One of a robot's grippers needs a holder for the small camera that watches its fingertips. Forty a year.

Datum: the gripper's axis, at the top of the housing that guides its jaws.
- The housing's side is a flat face 32.5 mm from the axis, 128 mm long, reaching from 2 to 24 mm below the datum.
- The camera is 26 mm wide, 11 deep and 20 high, and weighs 12 g. Its 8 mm lens stands 2 mm out of its underside and looks straight down.
- The camera must see the point between the fingertips, 112 mm below the datum, no more than 30 degrees off its axis.
- A 1.5 mm lead leaves the middle of its top and enters the gripper 6 mm above the datum.
- The gripper works among cups and dishes, so the holder should stand out no more than 20 mm and have no sharp corners.

The camera weighs 12 g, so the holder can be a thin box, open below. It is sintered in PA12 and sprayed black, which suits forty small boxes a year.

Outside it measures 31 x 14.4 mm and 22 mm high, with upright corners rounded to 1.5 mm. The outer edges round its top and underside are rounded to 1 mm, as square ones would miss the need for no sharp corners. Its flat back is bonded to the housing. The camera slides in from below, with 0.4 mm to spare at each side, until its underside is flush with the box and only the lens stands out. The box does not grip it, so a dab of adhesive at each side holds it there. The walls are about 1.5 mm in front and behind and 2 mm at the sides and top; at the opening the rounding leaves a flat rim about 0.5 mm wide in front and behind. A 5 mm hole in the top lets the lead out.

Keeping the back wall thin puts the lens 39.6 mm from the gripper's axis. The point between the fingertips lies 86 mm below the lens, so it is seen at atan(39.6 / 86) = 25 degrees.

The part in CadQuery (millimetres):

```python
"""Camera pod, bonded to the side of the housing that guides the jaws. z = 0 on top of that housing, on the gripper's axis; the pod lies toward -y."""

import cadquery as cq


class LENS:  # the wrist camera
    wide, deep, high, wall = 26, 11, 20, 1.5


class GUIDE:
    wide, high = 65, 24


GUIDE_SIDE = GUIDE.wide / 2 + 0.1
LENS_Y = -GUIDE_SIDE - LENS.wall - LENS.deep / 2


def camera_pocket(wide):
    """Open below; the lead leaves upward."""
    y0, y1 = LENS_Y - LENS.deep / 2 - 0.4, -GUIDE_SIDE - LENS.wall + 0.05
    pocket = (
        cq.Workplane("XY", origin=(0, (y0 + y1) / 2, -GUIDE.high))
        .box(wide, y1 - y0, LENS.high, centered=(True, True, False))
    )
    lead = cq.Workplane("XY", origin=(0, LENS_Y, -5)).circle(5 / 2).extrude(10)
    return pocket.union(lead)


part = (
    cq.Workplane("XY", origin=(0, LENS_Y - 0.2, -GUIDE.high))
    .box(LENS.wide + 5, LENS.deep + 2 * LENS.wall + 0.4, GUIDE.high - 2, centered=(True, True, False))
    .edges("|Z")
    .fillet(1.5)
    .faces("<Z or >Z")
    .edges()
    .fillet(1)  # round the underside and top: it works among dishes
    .cut(camera_pocket(LENS.wide + 0.8))
)

result = part
```
